Turning this shaft by hand drives a drill's quill down against 1500 N, through a module 1.5, 20 degree rack that is cut in the round quill, 26 mm wide at its pitch line and 11.85 mm from the shaft's axis. In mm forward from the rack's middle, needle rollers run directly on an 18 journal from -29 to -17 and on a 25 journal from 41 to 61; housing faces at 36.8 and 40.2 hold the shaft endways; a spiral return spring of up to 2.9 N m hooks in between 67.5 and 82.5; and a lever hub of 25 bore sits from 83.5 to 154.5, with an 8 x 7 x 28 key centred at 105.5. A 12 mm handwheel shaft passes right through, in a bush 14 outside and 15 long at the front end; yearly need 200.

Needle rollers run straight on this shaft, so its journals must be as hard as a bearing race. I turn and hob it from 16MnCr5, case-harden teeth and raceways, and grind the journals.

The rack's distance gives the pinion: 15 teeth have a pitch radius of 11.25 mm, and a profile shift of 0.4 x 1.5 = 0.6 mm makes up 11.85. The shift also prevents the undercut that 15 plain teeth would have. The teeth are 32 mm wide, to cover the rack.

In front of them the shaft narrows to 19.5 mm, just under the tooth roots, so the hob can run out before the collar. That collar, 36 mm across and 3 mm thick, runs between the two housing faces.

A 12.5 mm bore clears the handwheel's shaft. At the neck, 1500 N x 11.25 mm = 16.9 N m on a 19.5/12.5 mm tube gives 14 MPa of shear. The spring's slot is open at the front end, so the spring slides on with its hook in place.

The model, in CadQuery:

```python
"""Feed shaft. Origin in the middle of the pinion, z toward the operator."""

from math import acos, cos, degrees, pi, radians, sin, tan
import cadquery as cq

JOURNAL_PLAY = 0.01  # h6, under needle rollers
ROOT_R = 0.8  # at the shoulders of hardened pieces
KEY_W = 8
KEYWAY_DEPTH = 4
PRESSURE_ANGLE, BACKLASH = 20, 0.15  # gears and racks
HEAD_FRONT = -60
FEED_MODULE = 1.5
FEED_TEETH = 15
FEED_SHIFT = 0.4
FEED_PINION_W = 32
FEED_SHAFT_D = 25
FEED_NECK_D = 19.5
FEED_COLLAR_D = 36
FEED_COLLAR_Z = (37, 40)
END_PLAY = 0.2
REAR_NEEDLES = (18, 24, 12)
REAR_NEEDLES_Y = FEED_PINION_W / 2 + 1
FEED_R = FEED_MODULE * FEED_TEETH / 2
CUP_H = 23
CUP_FLOOR = 7
HOOK_SLOT_Z = CUP_FLOOR - 1 - HEAD_FRONT
HOOK_SLOT_W = 2.5
HOOK_SLOT_DEPTH = 3.5
HUB_L = 71
HUB_KEY_L = 28
HUB_KEY_Z = 22
HUB_Y = HEAD_FRONT - CUP_H - 0.5
FEED_SHAFT_Z = (-REAR_NEEDLES_Y - REAR_NEEDLES[2] - END_PLAY, HUB_L - HUB_Y)
FEED_SHAFT_BORE, TRAVERSE_BUSH_D, TRAVERSE_BUSH_L = 12.5, 14, 15


def polar(r, angle):
    return (r * cos(radians(angle)), r * sin(radians(angle)))


def gear_outline(sketch, teeth, shift, module):
    """Involute teeth, one of them centred on +x."""
    pitch_r = module * teeth / 2
    pressure = radians(PRESSURE_ANGLE)
    base_r, tip_r, root_r = pitch_r * cos(pressure), pitch_r + module * (1 + shift), pitch_r - module * (1.25 - shift)
    half = pi / 2 / teeth + (shift * module * tan(pressure) - BACKLASH / 2) / pitch_r + tan(pressure) - pressure
    start_r = max(base_r, root_r)
    radii = [start_r + (tip_r - start_r) * (k / 4) ** 1.5 for k in range(5)]
    flank = [(r, degrees(half - tan(acos(base_r / r)) + acos(base_r / r))) for r in radii]
    step, foot, tip = 360 / teeth, flank[0][1], flank[-1][1]
    sketch = sketch.moveTo(*polar(root_r, -foot))
    for k in range(teeth):
        mid = k * step
        if root_r < start_r:
            sketch = sketch.lineTo(*polar(start_r, mid - foot))
        sketch = (
            sketch.spline([polar(r, mid - a) for r, a in flank[1:]], includeCurrent=True)
            .threePointArc(polar(tip_r, mid), polar(tip_r, mid + tip))
            .spline([polar(r, mid + a) for r, a in flank[-2::-1]], includeCurrent=True)
        )
        if root_r < start_r:
            sketch = sketch.lineTo(*polar(root_r, mid + foot))
        sketch = sketch.threePointArc(polar(root_r, mid + step / 2), polar(root_r, mid + step - foot))
    return sketch.close()


def tooth_gaps(teeth, shift, z0, z1, module):
    """What the hob takes from a turned blank."""
    rim = cq.Workplane("XY", origin=(0, 0, z0)).circle(module * teeth)
    return gear_outline(rim, teeth, shift, module).extrude(z1 - z0)


def feed_shaft_blank():
    """Rear journal, pinion, a neck for the hob, the collar that lies between head and spring cup, and the front journal."""
    r, rear_r, tip_r = (FEED_SHAFT_D - JOURNAL_PLAY) / 2, (REAR_NEEDLES[0] - JOURNAL_PLAY) / 2, FEED_R + FEED_MODULE * (1 + FEED_SHIFT)
    neck_r, collar_r, face, (rear, front), (back, fore) = FEED_NECK_D / 2, FEED_COLLAR_D / 2, FEED_PINION_W / 2, FEED_SHAFT_Z, FEED_COLLAR_Z
    return (
        cq.Workplane("XZ")
        .moveTo(0, rear)
        .lineTo(rear_r - 1, rear)
        .lineTo(rear_r, rear + 1)
        .lineTo(rear_r, -face - ROOT_R)
        .tangentArcPoint((rear_r + ROOT_R, -face), relative=False)
        .lineTo(tip_r, -face)
        .lineTo(tip_r, face)
        .lineTo(neck_r + ROOT_R, face)
        .tangentArcPoint((neck_r, face + ROOT_R), relative=False)
        .lineTo(neck_r, back - ROOT_R)
        .tangentArcPoint((neck_r + ROOT_R, back), relative=False)
        .lineTo(collar_r, back)
        .lineTo(collar_r, fore)
        .lineTo(r + ROOT_R, fore)
        .tangentArcPoint((r, fore + ROOT_R), relative=False)
        .lineTo(r, front - 1)
        .lineTo(r - 1, front)
        .lineTo(0, front)
        .close()
        .revolve(360, (0, 0), (0, 1))
    )


r, front = FEED_SHAFT_D / 2, FEED_SHAFT_Z[1]

keyway = (
    cq.Workplane("YZ", origin=(r - KEYWAY_DEPTH, 0, HUB_KEY_Z - HUB_Y))
    .slot2D(HUB_KEY_L, KEY_W, 90)
    .extrude(KEYWAY_DEPTH + 1)
)

# takes the spring's hook
hook_slot = cq.Workplane("XY", origin=(-r - 1, -HOOK_SLOT_W / 2, HOOK_SLOT_Z)).box(
    HOOK_SLOT_DEPTH + 1, HOOK_SLOT_W, front - HOOK_SLOT_Z, centered=False
)

result = (
    feed_shaft_blank()
    .cut(tooth_gaps(FEED_TEETH, FEED_SHIFT, -FEED_PINION_W / 2 - 1, FEED_PINION_W / 2 + 1, FEED_MODULE))
    .faces(">Z")
    .workplane(origin=(0, 0, front))
    .cboreHole(FEED_SHAFT_BORE, TRAVERSE_BUSH_D, TRAVERSE_BUSH_L)
    .cut(keyway)
    .cut(hook_slot)
)
```
